An operator stops and starts a laboratory instrument with this push button, 600 of which are needed a year. It works in a window of about 13 x 12.5 mm in a 3.5 mm wall that is bowed to a radius of 1,000 mm; the window lies 160 mm left of the bow's middle, so the wall slopes there by 9 degrees. The wall also leans back by 0.5 degrees, and its radius is that of its lower edge, 45.5 mm below the window's middle. Behind it, on a circuit board, is a small key whose tip lies 7.1 mm behind the wall's outer face and moves 0.3 mm at 2.6 N. The tip is round, 3.5 mm across, and the key's case, 7.4 mm square, begins 3.35 mm behind it. The wall, with the button in it, is lowered over the board, the last 15 mm straight down. Wall and board can be slightly out of place to each other, and the key must never be held down by that. The face should be flush at rest.

The sloping face is what makes this more than a block: it has to follow the wall's curve at that one place. Printing in resin, face up, gives that shape without a mould, which 600 small buttons a year would hardly repay.

The body is 12.5 x 12 mm, about 0.25 mm clear of the window on each side. A flange of 16.5 x 16 mm behind the wall keeps it from falling out, and its front is curved like the wall's inside, so when it lies against the wall it seats evenly and the face is flush. The back is flat and ends 0.4 mm short of the key. That play takes up the scatter between wall and board. With the key's own 0.3 mm the button moves 0.7 mm in all.

The key alone wouldn't keep the face flush: it pushes the button back only as far as its own rest, which leaves the face 0.4 mm sunk after a press. So a strip of soft rubber, 4 mm wide and 0.5 mm thick, is stretched by a tenth across the back and glued to the inside of the wall on both sides of the flange. It lies 3 to 7 mm above the back's middle, so the key's tip, which passes the back from below as the wall is lowered, never meets it. It holds the button forward with about 0.4 N, without loading the key, and a press takes about 3 N in all. A foam ring round the tip would have to be thicker than the 3.75 mm between the back and the key's case, and the flange's lower edge would catch it on the way down.

The model, in CadQuery:

```python
"""Button. The origin is the middle of its flat back; the face looks toward -y, and z is up. FRONT, BOTTOM, BUTTON_X, BUTTON_Z and BUTTON_BACK are places in the instrument."""

import math
import cadquery as cq

FRONT = -140
BOW = 1000  # radius of the front in plan
BOTTOM = 13
WALL = 3.5
DRAFT = 0.5
BUTTON_X, BUTTON_Z, BUTTON_W, BUTTON_H = -160, 58.5, 12.5, 12
BUTTON_BACK = -120
LEAN = math.tan(math.radians(DRAFT))


def drawn_in(z):
    return (z - BOTTOM) * LEAN


def bowed(r):
    """A disc of radius r about the axis of the bowed front."""
    return cq.Workplane("XY").moveTo(*bow).circle(r).extrude(20, both=True)


inset = drawn_in(BUTTON_Z)
bow = (-BUTTON_X, FRONT + BOW - BUTTON_BACK)

# a rubber strip across its back, 3 to 7 above the middle, holds it against the wall
flange = (
    cq.Workplane("XZ")
    .rect(BUTTON_W + 4, BUTTON_H + 4)
    .extrude(8)
    .edges("|Y")
    .fillet(2)
    .intersect(bowed(BOW - inset - WALL - 0.05))
)
button = (
    cq.Workplane("XZ")
    .rect(BUTTON_W, BUTTON_H)
    .extrude(12)
    .edges("|Y")
    .fillet(2.3)
    .intersect(bowed(BOW - inset))
    .union(flange)
)

result = button
```
